Two flat arms swing together on one steel shaft. At each end of the shaft this part fixes the arm to it. That makes 60,000 a year.

Datum: the arm's outer face on the shaft's axis, outward positive.

- Shaft: 2 mm, knurled, ending at +3.75. The part is pushed on by hand.
- Arm: from 0 to -2.5, with an open notch 5.1 wide round the axis and a 1.8 mm pilot 10 mm from it.
- Body wall: outer face at -4.75. The shaft turns in it, and the part may touch it lightly to limit end play.
- Screw: 2.3 × 10, with a ring 2 mm thick under its head.
- Load: 29 N across the shaft, and about 0.008 N m between arm and shaft.
- It is seen from outside, and a child fits it.

A small shape with a blind bore, needed 60,000 times a year, is a job for injection moulding. Polypropylene gives enough to be pushed on to the knurled shaft by hand: the bore is 1.95 mm for a 2 mm shaft, with a lead-in.

The hub is 5 mm across and fills the arm's notch, so the 29 N passes straight through it from wood to shaft. It reaches 4.4 mm inward and stops 0.35 mm short of the body wall, which limits the end play. The bore is 8.15 mm deep in all.

A lever 4.6 mm wide and 4.5 mm high carries the screw 10 mm from the axis. At 0.008 N m the screw sees only 0.8 N. A hollow 3 mm deep between hub and screw keeps the plastic from getting thick, and the outer sides have draft. The lever runs on to a second, smaller hole at 15 mm.

CAD program (build123d, mm):

```python
"""Crank. Keys an arm to the shaft: its hub lies in the arm's notch and a screw holds its lever."""

from math import radians, tan
from build123d import *

PLY = 2.5  # thickness of the arm, birch plywood
PILOT = 1.8
CLEAR = 2.5
ROD_D = 2
LEAD_IN = 0.3
ARM_X = 31.25
ARM_OUT = ARM_X + PLY
SHAFT_L, CRANK_BORE = 75, 1.95
CRANK_HUB_D, CRANK_IN, CRANK_OUT, CRANK_H, CRANK_W, CRANK_HOLES = 5, 4.4, 5.2, 4.5, 4.6, (10, 15)
DRAFT = 0.6
SLOPE = tan(radians(DRAFT))
MIN = Align.MIN
MID = Align.CENTER


def outline(*points):
    """A polygon; a third number rounds that corner."""
    with BuildSketch() as sketch:
        with BuildLine():
            Polyline(*[p[:2] for p in points], close=True)
        make_face()
        for x, y, radius in (p for p in points if len(p) == 3):
            fillet(sketch.vertices().sort_by_distance((x, y, 0))[0], radius)
    return sketch.sketch


def crank_cores():
    """The hollows that open on the crank's inner side."""
    with BuildPart() as part:
        with Locations((0, 0, -CRANK_IN)):
            Cylinder(CRANK_BORE / 2, SHAFT_L / 2 - ARM_OUT + CRANK_IN, align=(MID, MID, MIN))
            Cone(CRANK_BORE / 2 + LEAD_IN, CRANK_BORE / 2, LEAD_IN, align=(MID, MID, MIN))
        with BuildSketch():
            with Locations((-CRANK_HOLES[0] / 2, 0)):
                SlotOverall(CRANK_HOLES[0] / 2, CRANK_W - 2.8)
        extrude(amount=CRANK_H - 1.5, taper=2 * DRAFT)
    return part.part


with BuildPart() as part:
    with BuildSketch():
        SlotCenterPoint((-CRANK_HOLES[1] / 2, 0), (0, 0), CRANK_W)
    extrude(amount=CRANK_H, taper=2 * DRAFT)
    r = CRANK_HUB_D / 2
    revolve(Plane.XZ * outline((0, -CRANK_IN), (r - CRANK_IN * SLOPE, -CRANK_IN, LEAD_IN), (r, 0), (r - CRANK_OUT * SLOPE, CRANK_OUT, LEAD_IN), (0, CRANK_OUT)), Axis.Z)
    with Locations((-CRANK_HOLES[0], 0)):
        Hole(CLEAR / 2)
    with Locations((-CRANK_HOLES[1], 0)):
        Hole(PILOT / 2)
    with Locations((0, 0, CRANK_OUT)):
        Hole(ROD_D / 2, 0.2)
    add(crank_cores(), mode=Mode.SUBTRACT)

result = part.part
```
